This is the lower half of a toy robot's right shoulder housings, one for swing and one for lift. From the plug's axis below and the servo's mid-plane, the servo case (12.2 mm thick, 22.5 wide) runs from 17.4 mm behind to 5.3 ahead and its gear tower to 9.3, its spline 5.5 mm to the right; the driven piece's 9.2 mm neck needs a bearing between an 11.6 mm wide collar at 11.1 mm and a disc at 13.1. The plug is either a 13.46 mm square, tapering 1 degree a side, 5.3 deep with a 2.6 mm screw from above, or a hollow 13.25 mm square of the same taper, 7.2 deep, with a straight rib on each face, 13.24 mm across the crests, locked by a flat fork 9.8 mm wide entering from behind, 11.3 to 13.2 mm down. The cover has a catch on each flank, 4 mm behind, and two 2.2 mm screws 21.6 mm behind, 7.5 either side. A tug on the hand tilts the neck with 1.4 N m; 100,000 a year, indoors.

The 1.4 N m tilt would break a servo's small spline, so this base takes it in its end wall. The wall is 1.8 mm thick and holds the lower half of a 9.4 mm bore. The disc and the collar bear on its two faces, and a block behind stiffens it. Glass-filled PA6 keeps such a thin wall stiff.

One socket serves both plugs. It is 13.4 mm square at its mouth and tapers 1 degree a side, so the tapered plug wedges home under its screw while the slimmer one slides in until its ribs grip near the tip. A short well below the floor seats the screw's head. The slot for the locking fork runs up through the floor, so the mould's core forms it without a slide.

Low ribs press the servo's case by 0.03 mm and stop it from rattling. On each flank a springy loop hooks over the cover's catch, and two posts take the screws at the rear. One slide a side forms loop and recess.

CAD program (build123d, mm):

```python
"""Right servo base."""

import functools
import math
from build123d import *

WALL = 1.6
DRAFT = 1.5
PLAY = 0.15
CRUSH = 0.03
CLEAR = 2.9
WELL = 5.6
FLOOR = 1.6
SMALL_PILOT = 1.8
HOLDER_X, HOLDER_Y, HOLDER_Z, SPLIT_Z = (-19, 13), 13, 8, -6.25
SPLINE_Y = 5.5
SERVO_X = (-17.4, 5.3)
SERVO_T = 12.2
TOWER_X = 9.3
BEARING_Y = (-7, 11.4)
BEARING_X = 11.2
NECK_D = 9.2
COLLAR_D = 11.6
NECK_PLAY = 0.2
SOCKET = 13.4
SOCKET_DEPTH = 7.5
PLUG_REACH = 5.3
LOOP_X = -4
HOLDER_EARS = [(-21.6, 7.5), (-21.6, -7.5)]
EAR_TOP = 1
LATCH_Z, LATCH_HALF, LATCH_BARB, LATCH_PLAY = (-13.2, -11.3), 4.2, 0.7, 0.1


def both(half):
    """An outline from its right half."""
    return [*half, *((-x, *rest) for x, *rest in reversed(half))]


def lean(depth, degrees=DRAFT):
    return abs(depth) * math.tan(math.radians(degrees))


def inset(outline, by):
    """The outline with each side moved inward, and its roundings to match."""
    p = [Vector(q[0], q[1]) for q in outline]
    turn = math.copysign(1, sum(a.cross(b).Z for a, b in zip(p, p[1:] + p[:1])))
    out = []
    for i, q in enumerate(outline):
        a, b = (Vector(0, 0, turn).cross(v).normalized() for v in (p[i] - p[i - 1], p[(i + 1) % len(p)] - p[i]))
        moved = p[i] + (a + b) * (by / (1 + a.dot(b)))
        out.append((moved.X, moved.Y, *(r and max(r - by * a.cross(b).Z * turn / (1 + a.dot(b)), 0.3) for r in q[2:])))
    return out


def share(rounding, side):
    """The part of a side that a corner's rounding takes: half at most, and no sliver is left."""
    return rounding / side if rounding < 0.45 * side else 0.5


def shares(outline):
    return [tuple(share(q[2], math.dist(q[:2], o[:2])) if len(q) > 2 else 0 for o in (outline[i - 1], outline[(i + 1) % len(outline)])) for i, q in enumerate(outline)]


def spans(points, cuts, closed=True):
    """Control points of the lines and corner curves along a polygon."""
    out = []
    for i, (p, (before, after)) in enumerate(zip(points, cuts)):
        k = (i + 1) % len(points)
        start = p + (points[k] - p) * after
        if before and after:
            out.append([p + (points[i - 1] - p) * before, p, start])
        if (closed or k) and after + cuts[k][0] < 0.999:
            out.append([start, points[k] + (p - points[k]) * cuts[k][0]])
    return out


def patched(rings, cuts, rounds):
    """A solid through rings of points, with rounded corners along and between the rings."""
    faces, columns = [], list(zip(*(spans(ring, cuts) for ring in rings)))
    for column in columns:
        rails = [spans(list(rail), rounds, closed=False) for rail in zip(*column)]
        for net in zip(*rails):
            corners = [net[0][0], net[0][-1], net[-1][-1], net[-1][0]]
            flat = len(net) == len(net[0]) == 2 and abs((corners[1] - corners[0]).cross(corners[2] - corners[0]).normalized().dot(corners[3] - corners[0])) < 1e-9
            faces.append(Face(Wire.make_polygon(corners)) if flat else Face.make_bezier_surface([list(rail) for rail in net]))
    for end in (0, -1):
        faces.append(Face(Wire([Edge.make_bezier(*c[end]) if len(c[end]) > 2 else Edge.make_line(*c[end]) for c in columns])))
    return Solid(Shell(faces))


def slab(outline, z0, z1, draft=DRAFT):
    """The outline on z0, drawn to z1 and narrowing on the way."""
    rings = [[Vector(q[0], q[1], z) for q in shape] for z, shape in ((z0, outline), (z1, inset(outline, math.copysign(lean(z1 - z0, abs(draft)), draft))))]
    return patched(rings, shares(outline), [(0, 0), (0, 0)])


def oblong(x, y, width, height, rounding=0.0):
    return [(x + i * width / 2, y + j * height / 2, rounding) for i, j in ((-1, -1), (1, -1), (1, 1), (-1, 1))]


def post(at, d, z0, z1, draft=1.0):
    """A round post or hole of diameter d on z0, narrowing toward z1."""
    base, height = Plane((*at, z0), x_dir=(0.6, 0.8, 0), z_dir=(0, 0, z1 - z0)), abs(z1 - z0)
    return Solid.make_cone(d / 2, d / 2 - height * math.tan(math.radians(draft)), height, base) if draft else Solid.make_cylinder(d / 2, height, base)


def turned(profile, at=Plane.XY):
    """A profile of (radius, height, rounding) turned about the plane's normal."""
    points = [at.from_local_coords((0, -q[0], q[1])) for q in profile]
    edges = [Edge.make_bezier(*s) if len(s) > 2 else Edge.make_line(*s) for s in spans(points, shares(profile))]
    return Solid.revolve(Face(Wire(edges)), 360, Axis(at.origin, at.z_dir))


def union(first, *others):
    return first.fuse(*others) if others else first


def along_x(y=0.0, z=0.0):
    return Plane((0, y, z), x_dir=(0, 1, 0), z_dir=(1, 0, 0))


def rod(radius, start, end, at):
    return turned([(0, start), (radius, start), (radius, end), (0, end)], at)


def cut(*shapes):
    add(shapes, mode=Mode.SUBTRACT, clean=False)


def join(*shapes):
    add(shapes, clean=False)


def taper_socket(at, mouth, floor):
    """The square taper that takes a plug, with its lead-in."""
    way = math.copysign(1, floor - mouth)
    return [slab(oblong(*at, SOCKET, SOCKET, 0.8), mouth, floor, 1), slab(oblong(*at, SOCKET + 1, SOCKET + 1, 1.3), mouth - 0.1 * way, mouth + 0.5 * way, 45)]


HOLDER_MID, HOLDER_LONG = sum(HOLDER_X) / 2, HOLDER_X[1] - HOLDER_X[0]
SOCKET_Z = -HOLDER_Z - SOCKET_DEPTH


def side_pocket(side, grow=0.0):
    """The framed recess in each flank of the socket."""
    return Plane((0, 0, SOCKET_Z + 4.4), x_dir=(1, 0, 0), z_dir=(0, side, 0)) * slab(oblong(0, 0, SOCKET + grow, 5.8 + grow), SOCKET / 2 + WALL - grow / 2, HOLDER_Y + 0.05, -1)


def latch_slot(grow=0.0):
    return slab(oblong(-SOCKET / 2 - 0.85, 0, 2.4 + grow, 2 * (LATCH_HALF + LATCH_BARB + PLAY) + grow), LATCH_Z[0] - LATCH_PLAY - grow / 2, 0, -0.7)


def bearing_bore():
    return rod((NECK_D + NECK_PLAY) / 2, BEARING_X - 1, HOLDER_X[1] + 1, along_x(SPLINE_Y))


def bearing_foot(grow=0.0):
    """The lower half of the horn's bearing, which rises from the base into the cover's end wall."""
    return slab(oblong((BEARING_X + HOLDER_X[1]) / 2, sum(BEARING_Y) / 2, HOLDER_X[1] - BEARING_X + 6 * grow, BEARING_Y[1] - BEARING_Y[0] + 2 * grow), 0, SPLIT_Z - 0.5, 0)


def collar_cradle():
    """Stiffens the bearing's foot from behind."""
    start = TOWER_X + 0.3
    block = slab([(start, BEARING_Y[0]), (BEARING_X + 1, BEARING_Y[0]), (BEARING_X + 1, BEARING_Y[1] - 0.2), (start, BEARING_Y[1] - 0.2)], SPLIT_Z - 0.5, -0.6, 0.6)
    return block.cut(rod(COLLAR_D / 2 + 0.2, 0, BEARING_X, along_x(SPLINE_Y)), slab(oblong(10, 2 * SPLINE_Y, 9, 6), -3.6, 1, 0))


def crush_ribs(z):
    """They clamp the servo's case between base and cover."""
    return [slab(oblong(sum(SERVO_X) / 2, y, 19, 1.2), z, math.copysign(SERVO_T / 2 - CRUSH, z), 20) for y in (9, -9)]


@functools.cache
def make_servo_base():
    with BuildPart() as piece:
        join(slab(oblong(HOLDER_MID, 0, HOLDER_LONG, 2 * HOLDER_Y), SPLIT_Z, -HOLDER_Z, 0), slab(oblong(0, 0, SOCKET + 3.6, 2 * HOLDER_Y - 0.02), -HOLDER_Z, SOCKET_Z, 1))
        join(*(Plane.XZ.offset(y) * slab(both([(8, -11.6), (12.6, 0.2 - HOLDER_Z)]), -0.7, 0.7, 0) for y in (10.6, -10.6)))  # gussets
        join(union(bearing_foot(), *collar_cradle().solids()) - bearing_bore(), *crush_ribs(SPLIT_Z - 0.2))
        cut(*taper_socket((0, 0), SOCKET_Z, -HOLDER_Z), side_pocket(1), side_pocket(-1))
        join(post((0, 0), WELL + 2.2, -HOLDER_Z, SOCKET_Z + PLUG_REACH, 2), *(post(at, 4.6, -HOLDER_Z, EAR_TOP - WALL) for at in HOLDER_EARS))
        join(*(slab([(x, y - 2), (x + 3.2, y - 4.6), (x + 3.2, y + 4.6), (x, y + 2)], -HOLDER_Z, SPLIT_Z, 0) for x, y in HOLDER_EARS))
        for side in (1, -1):  # the loops that hook over the cover's catches
            with BuildSketch(Plane.XZ.offset(-side * HOLDER_Y)):
                with Locations((LOOP_X, -1.75)):
                    Rectangle(10, 12.5)
                with Locations((LOOP_X, -2.3)):
                    Rectangle(4.8, 8.6, mode=Mode.SUBTRACT)
            extrude(amount=-side * 1.3)
            cut(Plane.YZ.offset(LOOP_X - 6) * slab([(side * HOLDER_Y, SPLIT_Z), (side * (HOLDER_Y + 0.15), 4.6), (side * (HOLDER_Y - 1), 4.6)], 0, 12, 0))
        cut(latch_slot(), post((0, 0), WELL - 0.3, SOCKET_Z + PLUG_REACH + FLOOR, 0, -1), *(post(at, SMALL_PILOT, 0, -9, 0.5) for at in HOLDER_EARS))
        cut(post((0, 0), CLEAR, -12, -7, 0))
    return piece.part


shape = make_servo_base()
about = Plane.XZ

with BuildPart() as piece:
    join(shape.mirror(about))

result = piece.part
```
